Frame, guide and moving table of a one-axis piezo stage; 200 a year. Millimetres from the centre of the base: x across, y along travel to the rear, z up.
1. Base screws M2.5 at (±25, ±25). Load screws M2 at (±20, ±13.5), z 15.
2. Travel ±0.3 from a 42 x 7 x 7 stack growing 0.07, along x at z 8.7. Ends: a cap 7 wide, 1.2 thick; a 1:15 wedge 8.2 wide, mean 1.2, sliding ±0.45.
3. Two 4 mm springs, 8 long, 16 N each, at x ±16, z 8.7, on 4.1 x 0.8 seats; M5 screws from the rear.
4. Probe 12 x 1.5, 0.65 from the table, on a 19 x 8 x 3.4 holder; M3 screw at x 0, z 7.4.
5. Cable fitting M5 x 0.5 at x -15, z 5, front.
6. Covers: top 54.5 x 50.5 x 1.5, R12.25, M2 at (±5, 22.2), (±20.5, -21); bottom 0.8, M2 at (±8, ±27).
7. Stop strips 7.2 x 37, M2 at (±25.7, ±15.8). Earth M2 at (19.4, -25.6).
8. Survive 100 N toward the front.

Nanometre motion allows no joints, so frame, table, guide and amplifier are one piece. The stack must gain about nine times its growth. Four arms in a flat rhombus, rising 1.15 mm in 20.5, give 17.8 before elastic losses.

The push and springs put (100 + 32) x 17.8 = 2,350 N on the stack. Each arm's 0.25 x 8 mm hinge then carries 590 MPa, which calls for aged 17-4PH.

Four 0.2 mm leaves guide the table, each with a knee that gives as the leaf shortens. Gaps of 0.45 mm at the rail ends are the overload stops, and leave 0.2 mm at the probe.

All milling, drilling and tapping is done while the block is solid. After ageing and grinding, the wire cuts eight windows and frees the table. It also cuts the table's nose and the probe holder's shoulders together, so they are parallel. The rear bar crosses over the anchor with a 1 mm milled gap, because a vertical wire cannot part them.

The part in CadQuery (millimetres):

```python
"""Body."""

import math

import cadquery as cq

SIDE, TOP, EDGE, CORNER_R = 60, 14.5, 0.2, 0.3
FOOT, FOOT_H = 7, 1
MOUNT_PITCH, MOUNT_D, MOUNT_CBORE, MOUNT_CBORE_DEPTH = 50, 2.9, 5.1, 3.5  # for ISO 4762 M2.5
RECESS_W, RECESS_L, RECESS_R = 55, 51, 12.5
RELIEF_W, RELIEF_L, RELIEF_R = 54.2, 39, 4  # frees the mechanism from the top cover
POCKET_R, WALL = 2.1, 0.8
TOP_T = 1.5
TOP_SCREWS = [(side * x, y) for x, y in [(5, 22.2), (20.5, -21)] for side in (-1, 1)]
BOTTOM_SCREWS = [(x, y) for x in (-8, 8) for y in (-27, 27)]
SCREW_D = 2
SCREW_PITCH = 0.4
TAP_DEPTH, DRILL_PAST = 4.2, 0.8
LEDGE = TOP - TOP_T
BOSS_X, BOSS_Y, BOSS_D, BOSS_TOP, BOSS_EDGE = 20, 13.5, 4.4, 15, 0.3
BOSSES = [(x, y) for x in (-BOSS_X, BOSS_X) for y in (-BOSS_Y, BOSS_Y)]
AXIS_Z = 8.7
MECH_H = 8
STACK_L = 42
STACK_W = 7
HINGE_T, HINGE_L, HINGE_R, HINGE_Y, HINGE_RISE = 0.25, 2.4, 0.5, 5.5, 1.15
ARM_W, ARM_TAPER, STEM_X, BLOCK_W, BLOCK_CHAMFER, WIRE_R = 2, 1, 1, 3.5, 2, 0.15
MECH_TOP, MECH_BOTTOM = AXIS_Z + MECH_H / 2, AXIS_Z - MECH_H / 2
CAP_T = 1.2
CAP_PLAY = 0.02
SEAT_DEPTH = 0.7
WEDGE_W, WEDGE_SLOPE, WEDGE_TRAVEL = 8.2, 1 / 15, 0.6
SEAT_X = STACK_L / 2 + CAP_T
EAR_X, BLOCK_X = SEAT_X - SEAT_DEPTH, SEAT_X + BLOCK_W
PAD_W, BEAM_W, RAIL_W, RAIL_END, SLOT, STOP_GAP = 5, 8, 0.8, 13, 0.4, 0.45
BAR_W, BAR_H, BRIDGE_GAP, BRIDGE_ROOM, NOSE_T = 4.2, 2.5, 1, 11, 1.2
PAD_IN, PAD_OUT, PAD_X, PAD_EDGE = BOSS_Y - PAD_W / 2, BOSS_Y + PAD_W / 2, BOSS_X - PAD_W / 2, BOSS_X + PAD_W / 2
BEAM_Y, BAR_Y, BAR_BOTTOM, RAIL_X = BEAM_W - PAD_OUT, PAD_IN + BAR_W, MECH_TOP - BAR_H, BLOCK_X + SLOT
LEAF_T, KNEE_T, KNEE_X, KNEE_L, LEAF_GAP, ROOT_R = 0.2, 0.35, 22.5, 2.4, 0.8, 0.35
REAR_LEAF_Y, FRONT_LEAF_Y, ANCHOR_X, ANCHOR_Y, ROOM_Y = 8.1, -17, 2, 9, RELIEF_L / 2
KEEL_Y, LUG_X = ANCHOR_Y - 0.3, KNEE_X + KNEE_T / 2 + LEAF_GAP
PRELOAD_X = 16
PRELOAD_D = 5
PRELOAD_TAP_DEPTH = 8
SPRING_BORE = 4.2
SPRING_ROOM = (7.5, 21)
SPRING_FITTED = 8
FLANGE_T = 0.8
SPRING_END = BAR_Y + SPRING_FITTED
STOP_X = 24.6
STOP_PITCH = 31.6
DOWN_GAP = 0.1
STOP_HOLE_X, STOP_SEAT_X, STOP_SEAT_Y, ROOM_X, UNDER_Z = 25.7, 24.2, 14, 28.5, MECH_BOTTOM - DOWN_GAP
STOP_HOLES = [(STOP_HOLE_X - STOP_X, side * STOP_PITCH / 2) for side in (-1, 1)]
STOP_SCREWS = [(side * STOP_HOLE_X, y) for side in (-1, 1) for _, y in STOP_HOLES]
HOLDER_SCREW_Z = 7.4
HOLDER_SCREW_D = 3
PLATE_W, PLATE_T, SENSOR_GAP = 12, 1.5, 0.65
HOLDER_W = 19
HOLDER_T = 3.4
NOSE_BACK = FRONT_LEAF_Y - LEAF_T / 2 - LEAF_GAP
NOSE_Y = NOSE_BACK - NOSE_T
HOLDER_FACE = NOSE_Y - SENSOR_GAP - PLATE_T
HOLDER_BACK = HOLDER_FACE - HOLDER_T
BUSHING_X = -15
BUSHING_Z = 5
GLAND_D = 5
GLAND_PITCH = 0.5
GLAND_DEPTH = 5.2
GLAND_TAP_DEPTH = 4.4
PORT_D, WELL_W, WELL_TOP, BAY_X, BAY_W, BAY_Y, WIRING_R, NOTCH_W, NOTCH_Z = 3.2, 8, 6.8, 16, 12, -28, 1.6, 2, 3
TERMINAL_X = 13.5
EARTH_X = 19.4
EARTH_Y = -25.6
CHANNEL_FRONT, CHANNEL_REAR = GLAND_DEPTH + WALL - SIDE / 2, -ROOM_Y - WALL
NOTCH_Y = CHANNEL_REAR + WALL / 2


def both_sides(*pockets):
    return [p for x0, x1, *rest in pockets for p in ((x0, x1, *rest), (-x1, -x0, *rest))]


ROOM = [(-ROOM_X, ROOM_X, -ROOM_Y, KEEL_Y, UNDER_Z), *both_sides((ANCHOR_X, ROOM_X, 0, ROOM_Y, UNDER_Z))]
SKIM = [(-STOP_SEAT_X, STOP_SEAT_X, -ROOM_Y, KEEL_Y, MECH_BOTTOM),  # leaves four seats for the stop strips
        *both_sides((ANCHOR_X, STOP_SEAT_X, 0, ROOM_Y, MECH_BOTTOM), (PAD_X, ROOM_X, -STOP_SEAT_Y, STOP_SEAT_Y, MECH_BOTTOM))]
BRIDGE_POCKET = (ANCHOR_X, ANCHOR_X + BRIDGE_ROOM, KEEL_Y, ROOM_Y, BAR_BOTTOM)
PLATFORM_BELOW = both_sides(BRIDGE_POCKET, (BRIDGE_ROOM, PAD_X, KEEL_Y, BAR_Y - FLANGE_T - WALL, BAR_BOTTOM),
                            (STEM_X, PAD_EDGE - WALL, WALL - PAD_OUT, BEAM_Y - WALL, AXIS_Z - WALL / 2))
PLATFORM_ABOVE = both_sides((STEM_X, PAD_X, WALL - PAD_OUT, BEAM_Y - WALL, AXIS_Z + WALL / 2))
FRAME_BELOW = [(-5.5, 5.5, 24.2, ROOM_X, 11.5), *both_sides((10.5, 21, PAD_OUT, ROOM_X, UNDER_Z))]  # these only save weight
FRAME_ABOVE = both_sides((11, 18, -25, CHANNEL_REAR, 8))
WIRING = [(BUSHING_X - WELL_W / 2, BUSHING_X + WELL_W / 2, CHANNEL_FRONT, CHANNEL_REAR, WELL_TOP),
          (BUSHING_X, 0, CHANNEL_FRONT, CHANNEL_REAR, UNDER_Z), (0, BAY_X, HOLDER_BACK - SLOT, CHANNEL_REAR, UNDER_Z),
          (BAY_X - BAY_W / 2, BAY_X + BAY_W / 2, BAY_Y, CHANNEL_REAR, UNDER_Z)]
STANDING = (True, True, False)
UP, DOWN, TO_FRONT, TO_REAR = (0, 0, 1), (0, 0, -1), (0, -1, 0), (0, 1, 0)


def flip_x(corners):
    return [(-x, y, r) for x, y, r in reversed(corners)]


def flip_y(corners):
    return [(x, -y, r) for x, y, r in reversed(corners)]


def hinge_line(x):
    """Both hinges of an arm lie on the sloping line of the force, so that it stretches them and does not bend them."""
    return HINGE_Y + HINGE_RISE * (EAR_X - x) / (EAR_X - STEM_X)


def arm_flank(side):
    """Corners (x, y, radius) along an amplifier arm, from stem to input block: side -1 inside, 1 outside."""
    def end(root, way):
        shoulder = root + way * HINGE_L
        return [(root, HINGE_T / 2, HINGE_R), (shoulder, HINGE_T / 2, HINGE_R), (shoulder, HINGE_T + HINGE_R, 0),
                (shoulder + way * ARM_TAPER, ARM_W / 2, 0)]
    return [(x, hinge_line(x) + side * off, r) for x, off, r in end(STEM_X, 1) + end(EAR_X, -1)[::-1]]


def stack_end(width, slope):
    """One half of the room for the stack, with a seat of that width and slope in its input block."""
    quarter = [(STEM_X, hinge_line(STEM_X) - ARM_W / 2, 0), *arm_flank(-1), (EAR_X, width / 2, 0)]
    return quarter + [(SEAT_X + slope * y, y, WIRE_R) for y in (width / 2, -width / 2)] + flip_y(quarter)


def windows():
    """The eight wire cuts that leave amplifier, platform and leaves standing in the frame."""
    leaf, knee, knee_r, knee_y = LEAF_T / 2, KNEE_T / 2, ROOT_R + LEAF_T, FRONT_LEAF_Y - KNEE_L
    block_y, rail_out, stop_y = HINGE_Y + ARM_W / 2, RAIL_X + RAIL_W, RAIL_END + STOP_GAP
    spring_in, spring_out = SPRING_ROOM
    seat_out = PRELOAD_X + SPRING_BORE / 2
    throat, holder_x, holder_y = PLATE_W / 2 + SLOT, HOLDER_W / 2 + SLOT / 2, HOLDER_BACK - SLOT
    # Inside the amplifier: the wedge's seat on the right, the cap's on the left
    stack_room = stack_end(WEDGE_W + 2 * WEDGE_TRAVEL, WEDGE_SLOPE) + flip_x(stack_end(STACK_W + 2 * CAP_PLAY, 0))
    # Between amplifier and platform, up to the rear leaf
    quarter = arm_flank(1) + [(EAR_X, block_y, 0), (BLOCK_X - BLOCK_CHAMFER, block_y, 0), (BLOCK_X, block_y - BLOCK_CHAMFER, 0)]
    inner = quarter + flip_y(quarter) + [
        (STEM_X, BEAM_Y, HINGE_R), (PAD_EDGE, BEAM_Y, 0), (PAD_EDGE, -PAD_IN, 1), (RAIL_X, -PAD_IN, 1), (RAIL_X, PAD_IN, 1),
        (KNEE_X + knee, PAD_IN, ROOT_R), (KNEE_X + knee, REAR_LEAF_Y - leaf, knee_r), (STEM_X, REAR_LEAF_Y - leaf, ROOT_R)]
    # Between rear leaf and rear bar
    behind_leaf = [(ANCHOR_X, REAR_LEAF_Y + leaf, ROOT_R), (KNEE_X - knee, REAR_LEAF_Y + leaf, ROOT_R),
                   (KNEE_X - knee, PAD_IN, ROOT_R), (ANCHOR_X, PAD_IN, WIRE_R)]
    # Between platform and frame, from front leaf to anchor; the narrows at both ends of the rail are the overload stops
    rail = [(PAD_EDGE, PAD_OUT, 0), (PAD_EDGE, RAIL_END, ROOT_R), (rail_out, RAIL_END, 0)]
    stop = [(LUG_X, -stop_y, 0), (rail_out + SLOT, -stop_y, WIRE_R)]
    outer = [
        (ANCHOR_X, BAR_Y, WIRE_R), (seat_out + WIRE_R, BAR_Y, ROOT_R), (seat_out + 1, PAD_OUT, 0), *rail, *flip_y(rail),
        (ANCHOR_X, -PAD_OUT, ROOT_R), (ANCHOR_X, FRONT_LEAF_Y + leaf, ROOT_R), (KNEE_X + knee, FRONT_LEAF_Y + leaf, knee_r),
        (KNEE_X + knee, knee_y, ROOT_R), (LUG_X, knee_y, ROOT_R), *stop, *flip_y(stop), (LUG_X, ROOM_Y, 1), (spring_out, ROOM_Y, 0),
        (spring_out, SPRING_END, 1), (spring_in, SPRING_END, 1), (spring_in, ROOM_Y, 0), (ANCHOR_X, ROOM_Y, POCKET_R)]
    # In front of the platform: round the nose, whose face is the sensor's target, to the shoulders for the probe holder
    sensor_room = [
        (PLATE_W / 2, NOSE_Y, 0), (PLATE_W / 2, NOSE_BACK, 0), (ANCHOR_X, NOSE_BACK, ROOT_R), (ANCHOR_X, FRONT_LEAF_Y - leaf, ROOT_R),
        (KNEE_X - knee, FRONT_LEAF_Y - leaf, ROOT_R), (KNEE_X - knee, knee_y, ROOT_R), (KNEE_X - knee - LEAF_GAP, knee_y, ROOT_R),
        (KNEE_X - knee - LEAF_GAP, NOSE_BACK, 0), (throat, NOSE_BACK, 0), (throat, HOLDER_FACE, 0), (holder_x, HOLDER_FACE, WIRE_R),
        (holder_x, holder_y, WIRE_R)]
    sides = [inner, behind_leaf, outer]
    return [stack_room, *sides, *map(flip_x, sides), sensor_room + flip_x(sensor_room)]


def outline(corners):
    """Closed profile through the corners (x, y, radius), each rounded to its own radius."""
    path = cq.Workplane("XY")
    for i, (x, y, r) in enumerate(corners):
        corner = start = cq.Vector(x, y)
        if r:
            back = (cq.Vector(*corners[i - 1][:2]) - corner).normalized()
            ahead = (cq.Vector(*corners[(i + 1) % len(corners)][:2]) - corner).normalized()
            half = back.getAngle(ahead) / 2
            reach = r / math.tan(half)
            start, end = corner + back * reach, corner + ahead * reach
            middle = corner + (back + ahead).normalized() * (r / math.sin(half) - r)
        path = path.lineTo(start.x, start.y) if i else path.moveTo(start.x, start.y)
        if r:
            path = path.threePointArc((middle.x, middle.y), (end.x, end.y))
    return path.close()


def rounded_block(x0, x1, y0, y1, start, end, radius):
    """Block between two heights, with rounded upright edges."""
    return (cq.Workplane("XY", origin=((x0 + x1) / 2, (y0 + y1) / 2, start))
            .rect(x1 - x0, y1 - y0).extrude(end - start).edges("|Z").fillet(radius))


def bores(part, points, way, *steps):
    """Cuts a stepped hole, (diameter, depth) a step, from each point."""
    for d, depth in steps:
        drills = [cq.Solid.makeCylinder(d / 2, depth, cq.Vector(*p), cq.Vector(*way)) for p in points]
        part = part.cut(cq.Compound.makeCompound(drills))
    return part


body = (cq.Workplane("XY").box(SIDE, SIDE, TOP, centered=STANDING)
        .edges("|Z").fillet(CORNER_R)
        .faces(">Z").edges().chamfer(EDGE))
# leaves a foot at each corner
body = body.cut(cq.Workplane("XY").box(SIDE, SIDE - 2 * FOOT, FOOT_H, centered=STANDING))
body = body.cut(cq.Workplane("XY").box(SIDE - 2 * FOOT, SIDE, FOOT_H, centered=STANDING))
body = body.cut(rounded_block(-RECESS_W / 2, RECESS_W / 2, -RECESS_L / 2, RECESS_L / 2, LEDGE, TOP, RECESS_R))
body = body.cut(rounded_block(-RELIEF_W / 2, RELIEF_W / 2, -RELIEF_L / 2, RELIEF_L / 2, MECH_TOP, TOP, RELIEF_R))
body = body.union(cq.Workplane("XY", origin=(0, 0, MECH_TOP)).pushPoints(BOSSES)
                  .circle(BOSS_D / 2).extrude(BOSS_TOP - MECH_TOP))
body = body.edges(">Z").chamfer(BOSS_EDGE)

for pockets, start, radius in [(ROOM + SKIM + PLATFORM_BELOW + FRAME_BELOW, 0, POCKET_R), (WIRING, 0, WIRING_R),
                               (PLATFORM_ABOVE + FRAME_ABOVE, TOP, POCKET_R)]:
    for x0, x1, y0, y1, floor in pockets:
        body = body.cut(rounded_block(x0, x1, y0, y1, start, floor, radius))
# notch for the stack's leads
body = body.cut(cq.Workplane("XY", origin=(TERMINAL_X, NOTCH_Y, 0)).box(NOTCH_W, 2 * WALL, NOTCH_Z, centered=STANDING))
# frees the rear bar from the anchor under it
bar = (cq.Workplane("YZ", origin=(0, PAD_IN, BAR_BOTTOM))
       .rect(BAR_W, BAR_H, centered=False).extrude(ANCHOR_X + POCKET_R, both=True))
body = body.cut(cq.Workplane("YZ", origin=(0, ANCHOR_Y, BAR_BOTTOM - BRIDGE_GAP))
                .rect(ROOM_Y - ANCHOR_Y, BAR_H + BRIDGE_GAP, centered=False)
                .extrude(ANCHOR_X + POCKET_R, both=True).cut(bar))

body = (body.copyWorkplane(cq.Workplane("XY", origin=(0, 0, TOP)))
        .rarray(MOUNT_PITCH, MOUNT_PITCH, 2, 2)
        .cboreHole(MOUNT_D, MOUNT_CBORE, MOUNT_CBORE_DEPTH))
tapped = [(SCREW_D, TAP_DEPTH), (SCREW_D - SCREW_PITCH, TAP_DEPTH + DRILL_PAST)]
body = bores(body, [(x, y, BOSS_TOP) for x, y in BOSSES] + [(x, y, LEDGE) for x, y in TOP_SCREWS], DOWN, *tapped)
body = bores(body, [(x, y, FOOT_H) for x, y in BOTTOM_SCREWS]
             + [(x, y, UNDER_Z) for x, y in STOP_SCREWS + [(EARTH_X, EARTH_Y)]], UP, *tapped)
body = bores(body, [(x, SIDE / 2, AXIS_Z) for x in (-PRELOAD_X, PRELOAD_X)], TO_FRONT,
             (PRELOAD_D, PRELOAD_TAP_DEPTH), (SPRING_BORE, SIDE / 2 - BAR_Y + FLANGE_T))
body = bores(body, [(0, -SIDE / 2, HOLDER_SCREW_Z)], TO_REAR, (HOLDER_SCREW_D, SIDE / 2 + HOLDER_BACK))
body = bores(body, [(BUSHING_X, -SIDE / 2, BUSHING_Z)], TO_REAR,
             (GLAND_D, GLAND_TAP_DEPTH), (GLAND_D - GLAND_PITCH, GLAND_DEPTH), (PORT_D, GLAND_DEPTH + WALL + 1))

for corners in windows():
    body = body.cut(outline(corners).extrude(TOP, both=True))

result = body
```
